- Job: the face half of a 64.5 mm ball-shaped desk robot with two ears; it holds the display.
- Datum: ball centre, Z out of the face, Y up. Face at Z 15.
- Display: lens 55 × 1.1, flush, on 0.5 mm tape; panel 48.2 across, 2.1 deep, with a 13 mm wide frame reaching Y −26. Pressed with 10 N.
- Rear shell: meets at Z 6.5, bore radius 30.3, flat floor across the bottom. Four 4.2 mm sockets, floors at Z 2, 25 out at ±30° and ±150° from X; 2 mm screws reach Z 8.6. Pegs of 1.2 mm at X ±23.9, Y 21.1 reach Z 8.7.
- Ears: ±41.5° from Y, tips 40 out.
- Microphone board: front at Z 7.3, sound holes at X ±23.1, Y 26.1; each needs a 4.7 mm seal squeezed to 1.2 and a 4 mm mesh.
- Status lamp shines up at X 0, Z 10.
- Dry indoors; 20,000 a year.

The display decides this part. Its seat is 55.2 mm across and 1.6 mm deep, lens plus tape, so the glass ends flush. That leaves a rim of about 0.9 mm. A 2 mm thick ledge behind the tape takes the finger's press, and a 13.2 mm keyway fits the panel's frame and keeps the picture upright.

It is injection moulded in ABS and drawn along Z. A lip 1.6 mm long leads the shells together, with 0.2 mm of play a side. It stops at the ears and at the bottom, where the other shell's flat floor would block it.

The four bosses end at Z 2.1, 0.1 mm short of their sockets' floors, so the seam closes before the screws pull them down. They also centre the shells: 4 mm across in 4.2 mm sockets, they have 0.1 mm of play a side, and touch before the lip does.

Each ear has a 1.3 mm port behind a 4.4 mm seat, tight enough to hold the seal while the shell is turned over. The lamp's opening, 1 × 1.6 mm, is formed by a blade from each mould half, which saves a slide.

CAD program (build123d, mm):

```python
"""Front shell."""

import functools
import math
from build123d import *

BALL_D = 64.5
BALL_R = BALL_D / 2
FACE_Z = 15
SEAM_Z = 6.5  # the two shells meet in a hairline butt joint
WALL = 1.8
RIB = 1.0
DRAFT = 0.6
FIT = 0.1  # play a side round the lens, spigots and keys, and the least edge break
PLAY = 0.2  # a side, where a moulding slides or is located
LEAD_IN = 0.3
ROOT_R = 0.4  # at the roots of ribs and bosses
ROOM_R = BALL_R - WALL
MID_WALL_R = BALL_R - WALL / 2
MOUTH_R = 30.3
LIP_H = 1.6
LIP_EAR_GAP, LIP_FLOOR_GAP = 18, 22  # the lip stops at the ears and at the floor
LAMP_SLOT_W, LAMP_SLOT_Y, LAMP_SLOT_Z, LAMP_SLOT_L = 1, 30, 9.2, 1.6  # the opening in the crown, over the status lamp
EAR_ANGLE = 41.5  # either side of the crown
EAR_TIP = 40  # from the ball's centre
EAR_TIP_R = 3.8
EAR_FLANK = 36  # half the angle between the flanks
EAR_FRONT_Z, EAR_FRONT_WEDGE = 9.4, 5  # at the tip, and the slope toward the root
EAR_BACK_Z, EAR_BACK_WEDGE = 5, 14
EAR_DRAFT = 3
EAR_EDGE_R = 1.2
EAR_BLEND_R = 1
EAR_ROOT = 27  # the ear's outline begins inside the ball
PORT_D, PORT_AT = 1.3, 34.8
EAR_WALL = 1.5  # round the front pocket
EAR_POCKET_Z = 7.9
LENS_D = 55
LENS_T = 1.1
DRIVER_W, DRIVER_Y = 13, -26  # the panel's frame round its driver ledge, which keys it in the front shell
TAPE_D, TAPE_W, TAPE_T = 54.8, 3, 0.5
LEDGE_T = 2
LEDGE_Z = FACE_Z - LENS_T - TAPE_T
LEDGE_R = TAPE_D / 2 - TAPE_W
PILOT_D = 1.6
BOSS_D = 4
WELL_CIRCLE_R, WELL_ANGLE = 25, 30  # four shell screws, driven from behind
WELL_Z = 2
SHELL_PILOT_L = 7.8
SHELL_BOSS_Z = WELL_Z + FIT  # the seam shuts first, and the screws then draw the bosses onto their wells
PEG_D = 1.2
MIC_T = 0.8
MIC_PEG_SIDE = 3.9
MIC_PEG_AT = 31.6
MIC_PEG_H = 2.2  # each peg goes on into the front shell, and lines up the halves of its ear
SEAL_FITTED = 1.2
SEAL_SEAT_D = 4.4  # grips the seal while the front shell is turned over
MESH_T = 0.1
MESH_Z = SEAM_Z + MIC_T + SEAL_FITTED
EARS = [Rot(0, 0, side * EAR_ANGLE) for side in (1, -1)]
WELL_TURNS = [WELL_ANGLE, 180 - WELL_ANGLE, 180 + WELL_ANGLE, -WELL_ANGLE]
WELLS = [Rot(0, 0, turn) * Pos(WELL_CIRCLE_R, 0) for turn in WELL_TURNS]
MIC_PEGS = [ear * Pos(-side * MIC_PEG_SIDE, MIC_PEG_AT) * Rot(0, 0, 90 + side * 90) for ear, side in zip(EARS, (1, -1))]
PORTS = [ear * Pos(0, PORT_AT) for ear in EARS]


def tan(degrees):
    return math.tan(math.radians(degrees))


def drafted(d, small_z, large_z, small_edge=0.0, large_edge=0.0):
    """A round boss or core pin along Z, d across at its small end; a boss's tip is chamfered, a pin flares into a lead-in."""
    sense = math.copysign(1, large_z - small_z)
    small, large = d / 2, d / 2 + abs(large_z - small_z) * tan(DRAFT)
    tip = [(small - small_edge, small_z), (small, small_z + sense * small_edge)] if small_edge else [(small, small_z)]
    root = [(large, large_z - sense * large_edge), (large + large_edge, large_z)] if large_edge else [(large, large_z)]
    with BuildPart() as pin:
        with BuildSketch(Plane.XZ):
            with BuildLine():
                Polyline((0, small_z), *tip, *root, (0, large_z), close=True)
            make_face()
        revolve(axis=Axis.Z)
    return pin.part


def pilot(mouth, end):
    """The hole for a thread-forming screw."""
    return drafted(PILOT_D - 2 * abs(end - mouth) * tan(DRAFT), end, mouth, large_edge=LEAD_IN)


def rib(length, top, foot):
    """A drafted rib along X that rises from foot to top, RIB thick at the top."""
    grown = 2 * abs(top - foot) * tan(DRAFT)
    with BuildPart() as blade:
        with BuildSketch(Plane.XY.offset(foot)):
            Rectangle(length + grown, RIB + grown)
        extrude(amount=top - foot, taper=DRAFT)
    return blade.part


def ear_outline(inset=0.0):
    """The ear's rounded triangle, pointing along Y."""
    tip_r = EAR_TIP_R - inset
    apex = EAR_TIP - EAR_TIP_R + tip_r / math.sin(math.radians(EAR_FLANK))
    half = (apex - EAR_ROOT) * tan(EAR_FLANK)
    with BuildSketch() as outline:
        Polygon((-half, EAR_ROOT), (half, EAR_ROOT), (0, apex), align=None)
        fillet(outline.vertices().sort_by(Axis.Y)[-1], tip_r)
    return outline.sketch


def ear_face(side, inset=0.0):
    """The sloping front (1) or back (-1) of the ear, looking outward."""
    z, wedge = (EAR_FRONT_Z, EAR_FRONT_WEDGE) if side > 0 else (EAR_BACK_Z, EAR_BACK_WEDGE)
    return Plane((0, EAR_TIP, z), z_dir=(0, tan(wedge), side)).offset(-inset)


def ear_pocket(inset, start, end):
    """A drafted pocket of the ear's outline, inset that far at the seam."""
    with BuildPart() as pocket:
        with BuildSketch(Plane.XY.offset(start)):
            add(ear_outline(inset - abs(SEAM_Z - start) * tan(EAR_DRAFT)))
        extrude(amount=end - start, taper=EAR_DRAFT)
    return pocket.part


@functools.cache
def skin(side):
    """The ball with its ears, ahead of the seam (1) or behind it (-1)."""
    with BuildPart() as ear:
        add(ear_pocket(0, SEAM_Z - side * SEAM_Z, SEAM_Z + side * SEAM_Z))
        for face in (1, -1):
            split(bisect_by=ear_face(face), keep=Keep.BOTTOM)
        fillet([e for e in ear.edges() if e.center().Y > EAR_ROOT + 1 and abs(e.center().Z - SEAM_Z) > EAR_EDGE_R], EAR_EDGE_R)
    with BuildPart() as ball:
        Sphere(BALL_R, rotation=(0, 0, -90))
        with Locations(*EARS):
            add(ear.part)
        fillet([e for e in ball.faces().filter_by(GeomType.SPHERE)[0].edges() if e.center().Y > 1], EAR_BLEND_R)
        split(bisect_by=Plane.XY.offset(SEAM_Z), keep=Keep.TOP if side > 0 else Keep.BOTTOM)
    return ball.part


def lamp_blade(side):
    """The steel that forms the crown's opening from the front (1) or from behind (-1). The two pass each other on the opening's floor."""
    start, length = (LAMP_SLOT_Z, FACE_Z - LAMP_SLOT_Z) if side > 0 else (LAMP_SLOT_Z + LAMP_SLOT_L, LAMP_SLOT_Z)
    floor = Plane((0, LAMP_SLOT_Y, LAMP_SLOT_Z), z_dir=(0, 1, tan(EAR_DRAFT)))
    with BuildPart() as blade:
        with BuildSketch(Plane.XY.offset(start)):
            with Locations((0, LAMP_SLOT_Y)):
                Rectangle(LAMP_SLOT_W, 3 * WALL)
        extrude(amount=side * length, taper=-DRAFT)
        split(bisect_by=floor, keep=Keep.TOP if side > 0 else Keep.BOTTOM)
    return blade.part


lip_z, under_z = SEAM_Z - LIP_H, LEDGE_Z - LEDGE_T
lip_r = MOUTH_R - PLAY
seat_r = LENS_D / 2 + FIT
with BuildPart() as lip:
    add(drafted(2 * (lip_r - LIP_H * tan(DRAFT)), lip_z, SEAM_Z, small_edge=LEAD_IN))
    with BuildSketch(Plane.XY.offset(lip_z)):
        with Locations(*[ear * Pos(0, lip_r) for ear in EARS]):
            Rectangle(LIP_EAR_GAP, LIP_EAR_GAP / 2)
        with Locations((0, -lip_r)):
            Rectangle(LIP_FLOOR_GAP, LIP_FLOOR_GAP / 2)
        with Locations((0, lip_r)):
            Rectangle(3 * LAMP_SLOT_W, 4 * RIB)
    extrude(amount=LIP_H, taper=EAR_DRAFT, mode=Mode.SUBTRACT)
with BuildPart() as room:
    Sphere(ROOM_R, rotation=(0, 0, -90))
    add(drafted(2 * (lip_r - RIB - (under_z - lip_z) * tan(DRAFT)), under_z, lip_z), mode=Mode.INTERSECT)
    fillet(room.edges().group_by(Axis.Z)[-1], ROOT_R)
with BuildPart() as bosses:
    with Locations(*WELLS):
        add(drafted(BOSS_D, SHELL_BOSS_Z, under_z, small_edge=LEAD_IN))
        with Locations((BOSS_D * 3 / 4, 0)):
            add(rib(BOSS_D - RIB / 2, SEAM_Z, under_z))
    Sphere(MID_WALL_R, rotation=(0, 0, -90), mode=Mode.INTERSECT)
with BuildPart() as window:
    add(drafted(2 * LEDGE_R, under_z, LEDGE_Z))
    # The keyway for the panel's frame, with its lead-in
    for z, grown, depth, taper in ((LEDGE_Z, 0, LEDGE_T, 0), (LEDGE_Z, LEAD_IN, LEAD_IN, 45)):
        with BuildSketch(Plane.XY.offset(z)):
            with Locations((0, DRIVER_Y / 2)):
                RectangleRounded(DRIVER_W + 2 * (FIT + grown), 2 * (PLAY + grown) - DRIVER_Y, LEAD_IN + grown)
        extrude(amount=-depth, taper=taper)
with BuildPart() as shell:
    add(skin(1))
    split(bisect_by=Plane.XY.offset(FACE_Z), keep=Keep.BOTTOM)
    add(lip.part)
    add(room.part, mode=Mode.SUBTRACT)
    with Locations(*EARS):
        add(ear_pocket(EAR_WALL, SEAM_Z, EAR_POCKET_Z), mode=Mode.SUBTRACT)
    add(bosses.part)
    with Locations(*WELLS):
        add(pilot(SHELL_BOSS_Z, SHELL_BOSS_Z + SHELL_PILOT_L), mode=Mode.SUBTRACT)
    # Lens seat, and the window for the panel and its flex
    add(drafted(2 * seat_r, LEDGE_Z, FACE_Z, large_edge=FIT), mode=Mode.SUBTRACT)
    add(window.part, mode=Mode.SUBTRACT)
    # Microphone ports, with the seats for mesh and seal, and the holes for the rear shell's pegs
    with Locations(*PORTS):
        add(drafted(SEAL_SEAT_D, MESH_Z + MESH_T, EAR_POCKET_Z, large_edge=PLAY), mode=Mode.SUBTRACT)
        add(drafted(PORT_D, MESH_Z + MESH_T, FACE_Z), mode=Mode.SUBTRACT)
    with Locations(*MIC_PEGS):
        add(drafted(PEG_D + 2 * FIT, SEAM_Z + MIC_PEG_H + PLAY, EAR_POCKET_Z, large_edge=PLAY), mode=Mode.SUBTRACT)
    for side in (1, -1):
        add(lamp_blade(side), mode=Mode.SUBTRACT)

result = shell.part
```
